This cover closes the right wheel well of a robot vacuum against dust, holds down the wheel arm's pivot pin and anchors its spring; 100,000 a year. Positions are (outboard, rearward, height) from the robot's centre on the floor: the well's rim is at height 22, 103.8 to 141.5 outboard and −67 to 36 rearward, its front outboard corner cut off from (135.5, −67) to (141.5, −56.5), with screw bosses at (111, −72.5), (110, 41.5) and (135, 41.5); the 65 × 18 mm tyre is centred at (115, 0, 32.5), and the shell overhead is at 66 above the tyre, from 100.9 to 126.4 outboard and −25.9 to 38.9 rearward, and at 65 around that, or 64 beyond 137 from the robot's centre. The 3 mm pin lies along the outboard axis at −62, height 22, on supports at 102.8–106.2 and 130.9–134.7; a 24.4 mm motor, its axis at −45.5, height 41, passes through the inboard side and drops 23° about the pin; the spring pulls forward with up to 12 N from (129, 30, 59.5), and the arm's tail, 127 to 130.5 outboard and 16 to 27 rearward, must stop at height 36 under 10 N.

A spring that pulls for years makes creep the main worry, so the housing is moulded in glass-filled nylon with 2 mm walls.

The spring hooks round a post 4.2 mm across at its root. 12 N at 5.5 mm gives 66 N mm, or 9 MPa there. A step just under the hook keeps it at its height. The rib below the post's shelf runs down to height 36, where its foot stops the arm's tail, so one feature serves both loads.

The tyre's crown reaches 65 mm and the roof lies between 63.5 and 65.5, so the roof is open above the axle. An arch in the inboard wall, up to height 54.5, clears the motor and its swing. At the front, two grooved blocks press the pin onto its supports.

The housing can't close the well against dust by itself: with room left for the motor, the arm, the spring and the tyre's crown, it is open over about 37 × 35 mm above the motor and the arm, along a strip 16 mm wide beside the tyre, over 21 × 30 mm above the axle, and round the motor in its arch. The shell is the well's lid, and two soft pieces, asked of the gaskets' designer, close what is left; the well is shut only with both fitted.

The first runs all round from the walls up to the shell: on the roof a foam strip 1 mm thick, squeezed to 0.5, and elsewhere a TPE lip, 3.5 mm high over the arch, up to 27 mm on the step at the front, 14 mm beside the arm and 10 to 11 mm beside the tyre. At the front outboard corner it leans in 2 mm to meet the shell's skirt, at height 57.8, and has two slits for the wall sensor's lead, which cuts across the corner at about height 56, in over the outboard wall and out over the step. The outboard wall beside the arm rises to height 50 to carry the lip, and stays under the lead; if it ended level with the step, at 38, the lip would be 26 mm high on a 2 mm edge, and could fold onto the moving arm.

The second is a collar of 0.3 mm film round the motor, stuck to the arch's edge and to the well's rim below it. It has 12 mm of slack, as the motor's axis moves 10 mm when the arm drops. At the rear, where the motor comes within 1.1 mm of the arch, its folds stay between 102 and 105.5 outboard: the tyre starts at 106, and the switch that the motor presses at full drop ends at 101.3.

The sides of the arch and the large cut-outs lean 3.2°, so the mould halves can shut on them without slides. Three lugs, 2 mm thick, take the screws.

CAD program (build123d, mm):

```python
"""Right housing."""

import functools
import math
from build123d import *

R = 160
Z_RIM = 64
WALL = 2
DRAFT = 1
DEEP_DRAFT = 0.7
CLEAR = 3.2
SMALL_COVE = 0.8
SHUT_OFF = 3.2                            # degrees at which the halves of a mould shut on each other
CASE_SPLIT = 5.5


def polar(at, length, angle):
    return at[0] + length * math.cos(math.radians(angle)), at[1] + length * math.sin(math.radians(angle))


def bearing_to(a, b):
    return math.degrees(math.atan2(b[1] - a[1], b[0] - a[0]))


TRACK = 230
TYRE_WIDTH = 18
ARM_X = TRACK / 2 + TYRE_WIDTH / 2 + 1
ARM_PIVOT = (-62, 22)
ARM_HOOK, SPRING_POST, SPRING_X = (-47, 59.5), 30, 129
TAIL_TOP = 36
SLEEVE_X, PIVOT_PIN_X, PIVOT_PIN = 106.6, 103.4, (3, 30)
WELL = (103.8, 141.5, -67, 36)            # inside of the wheel housing: x, x, y, y
WELL_CORNER = (135.5, -56.5)
Z_SEAT, Z_STEP, Z_SHELF, Z_HOOD, HOOD_FRONT, HOOD_SIDE = 22, 38, 54, 65.5, -25, 125.5
HOUSING_EARS = [(111, -72.5), (110, 41.5), (135, 41.5)]


def rect(x0, x1, y0, y1, r=0):
    with BuildSketch() as sketch:
        with Locations(((x0 + x1) / 2, (y0 + y1) / 2)):
            RectangleRounded(abs(x1 - x0), abs(y1 - y0), r) if r else Rectangle(abs(x1 - x0), abs(y1 - y0))
    return sketch.sketch


def disc(d, *places):
    with BuildSketch() as sketch:
        with Locations(*(places or [(0, 0)])):
            Circle(d / 2)
    return sketch.sketch


def poly(*corners, r=0):
    with BuildSketch() as sketch:
        with BuildLine():
            Polyline(*corners, close=True)
        make_face()
        if r:
            fillet(sketch.vertices(), r)
    return sketch.sketch


def hull(circles, inset=0):
    """The outline that wraps circles (x, y, radius), listed anticlockwise."""
    pairs = list(zip(circles, circles[1:] + circles[:1]))
    normals = [bearing_to(a, b) - math.degrees(math.acos((a[2] - b[2]) / math.dist(a[:2], b[:2]))) for a, b in pairs]
    with BuildSketch() as sketch:
        with BuildLine():
            for k, (a, b) in enumerate(pairs):
                turn = (normals[k] - normals[k - 1]) % 360
                ThreePointArc(*[polar(a, a[2] - inset, normals[k - 1] + turn * f) for f in (0, 0.5, 1)])
                Line(polar(a, a[2] - inset, normals[k]), polar(b, b[2] - inset, normals[k]))
        make_face()
    return sketch.sketch


def slot(a, b, width):
    return hull([(*a, width / 2), (*b, width / 2)])


def drafted(sketch, z0, z1, draft=DRAFT, on=Plane.XY):
    """Solids that have the sketch's size at z0 and narrow by the draft toward z1."""
    rise, solids = Vector(0, 0, abs(z1 - z0)), []
    for face in sketch.faces():
        face = face if face.normal_at().Z > 0 else -face
        solid = Solid.extrude_taper(face, rise, draft) if draft else Solid.extrude(face, rise)
        if (solid.center().Z > 0) != (z1 > z0):
            solid = solid.mirror(Plane.XY)
        solids.append(solid.moved(on.location * Pos(0, 0, z0)))
    return solids


def level(shape, z):
    """The edges that lie at this height."""
    return shape.edges().filter_by(lambda edge: all(abs(point.Z - z) < 0.001 for point in edge.positions([0, 0.3, 0.6, 1])))


def rounded(sketch, z0, z1, radius, draft=DRAFT):
    """Drafted solids whose edges at z1 are rounded."""
    return [solid.fillet(radius, level(solid, z1)) for solid in drafted(sketch, z0, z1, draft)]


def lean(rise):
    """How far a shut-off leans over this height."""
    return rise * math.tan(math.radians(SHUT_OFF))


def pad(sketch, z0, z1, draft=DRAFT, on=Plane.XY):
    add(drafted(sketch, z0, z1, draft, on))


def pocket(sketch, z0, z1, draft=DRAFT, on=Plane.XY):
    add(drafted(sketch, z0, z1, draft, on), mode=Mode.SUBTRACT)


def cut(solids):
    add(solids, mode=Mode.SUBTRACT)


def common(solids, other):
    return [s for solid in solids for s in solid.intersect(other).solids()]


def turned(profile, at=(0, 0), seam=90):
    """A profile in (radius, z), turned about the upright through at."""
    sketch = profile if isinstance(profile, Sketch) else poly(*profile)
    return Solid.revolve(Plane.XZ * sketch.face(), 360, Axis.Z).moved(Pos(*at) * Rot(0, 0, seam))


SIDE = Plane.YZ                                                    # sketches in (y, z), depths along +x


def well_outline(grow=0, r=0):
    x0, x1, y0, y1 = WELL
    return poly((x0 - grow, y0 - grow), (WELL_CORNER[0] + 0.6 * grow, y0 - grow), (x1 + grow, WELL_CORNER[1] - 0.3 * grow), (x1 + grow, y1 + grow), (x0 - grow, y1 + grow), r=r)


def saddles():
    """The two blocks, as (x, x), that carry the ends of an arm's pivot pin."""
    return (WELL[0] - 1, SLEEVE_X - 0.4), (ARM_X + CASE_SPLIT + 0.4, ARM_X + CASE_SPLIT + 4.2)


def pin_groove():
    return drafted(disc(PIVOT_PIN[0], ARM_PIVOT), PIVOT_PIN_X - 0.1, PIVOT_PIN_X + PIVOT_PIN[1] + 0.1, 0, SIDE)


SHELF_FRONT, CLAMP_END, Z_ARCH = 22, ARM_PIVOT[0] + 2.6, 54.5
ARCH = (CLAMP_END - 0.3, HOOD_FRONT - 0.4)        # front and rear of the motor's arch, at its foot
Z_ARM_WALL = 50                           # top of the outboard wall beside the arm: it carries the seal, and the wall sensor's lead passes over it


def housing_cuts():
    """Room for the motor, the spring and the crown of the tyre; the mould's halves shut on their sides, which lean."""
    top = Z_HOOD + 1
    down_to = lambda z, *limits: drafted(rect(*limits), top, z, SHUT_OFF)
    over_clamp = common(down_to(Z_STEP, 90, R, -80, ARCH[0] + lean(top - Z_SEAT + 1)), drafted(rect(WELL[0] - 0.15, R, -85, 0), top, Z_STEP)[0])
    return (over_clamp + down_to(Z_ARM_WALL, WELL[0] + 4.2, R, -80, HOOD_FRONT + 1) + down_to(Z_ARCH + 7, 90, R, -80, HOOD_FRONT + 1)
            + down_to(Z_SHELF, HOOD_SIDE - 0.5, R, -80, 50) + down_to(Z_HOOD - WALL - 1, WELL[0] + 0.2, R, -15, 15))


def motor_arch():
    """Room for the motor's swing."""
    return drafted(rect(95, WELL[0] + 3.7, *ARCH), Z_SEAT - 1, Z_ARCH, SHUT_OFF)


@functools.cache
def make_left_housing():
    """Hood over the tyre; its front clamps the pivot pin, and its rear carries the spring's post."""
    x0, x1, y0, y1 = WELL
    within_walls = drafted(well_outline(WALL - 0.6), Z_SEAT, Z_HOOD)[0]
    with BuildPart() as housing:
        pad(well_outline(WALL), Z_SEAT, Z_HOOD)
        cut(rounded(well_outline(r=2), Z_SEAT, Z_HOOD - WALL, SMALL_COVE))
        pad(rect(x0 - 2.8, x0 - 0.3, y0 - 1.8, CLAMP_END + 6), Z_SEAT, Z_ARCH + 7)
        cut(housing_cuts() + motor_arch())
        add(common(drafted(rect(90, R, -80, CLAMP_END), Z_STEP - WALL, Z_STEP) + drafted(rect(HOOD_SIDE + 0.3, R, SHELF_FRONT, 50), Z_SHELF - WALL, Z_SHELF), within_walls))
        fillet(level(housing.edges(Select.NEW), Z_STEP - WALL) + level(housing.edges(Select.NEW), Z_SHELF - WALL), SMALL_COVE)
        add(common([s for a, b in saddles() for s in drafted(rect(a - 0.1, b + 0.1, y0 - 1, CLAMP_END), Z_STEP - 1, Z_SEAT, DEEP_DRAFT)]
                   + drafted(rect(SPRING_X - 1.3, SPRING_X + 1.3, SHELF_FRONT + 1, y1 + 1), Z_SHELF - 1, TAIL_TOP), within_walls))
        cut(pin_groove())
        add([s for x, y in HOUSING_EARS for s in drafted(slot((x, y), (x, y0 - 1.5 if y < 0 else y1 + 1.5), 7.4) - well_outline(0.8), Z_SEAT, Z_SEAT + WALL, 0)])
        pocket(disc(CLEAR, *HOUSING_EARS), Z_SEAT, Z_SEAT + WALL, 0)
        add(turned([(0, Z_SHELF), (2.1, Z_SHELF), (1.9, ARM_HOOK[1] - 0.6), (1.5, ARM_HOOK[1] - 0.6), (1.4, Z_RIM - 1), (0, Z_RIM - 1)], (SPRING_X, SPRING_POST)))
    return housing.part


part = make_left_housing()

with BuildPart() as mirrored:
    add(part)
    mirror(about=Plane.YZ, mode=Mode.REPLACE)

result = mirrored.part
```
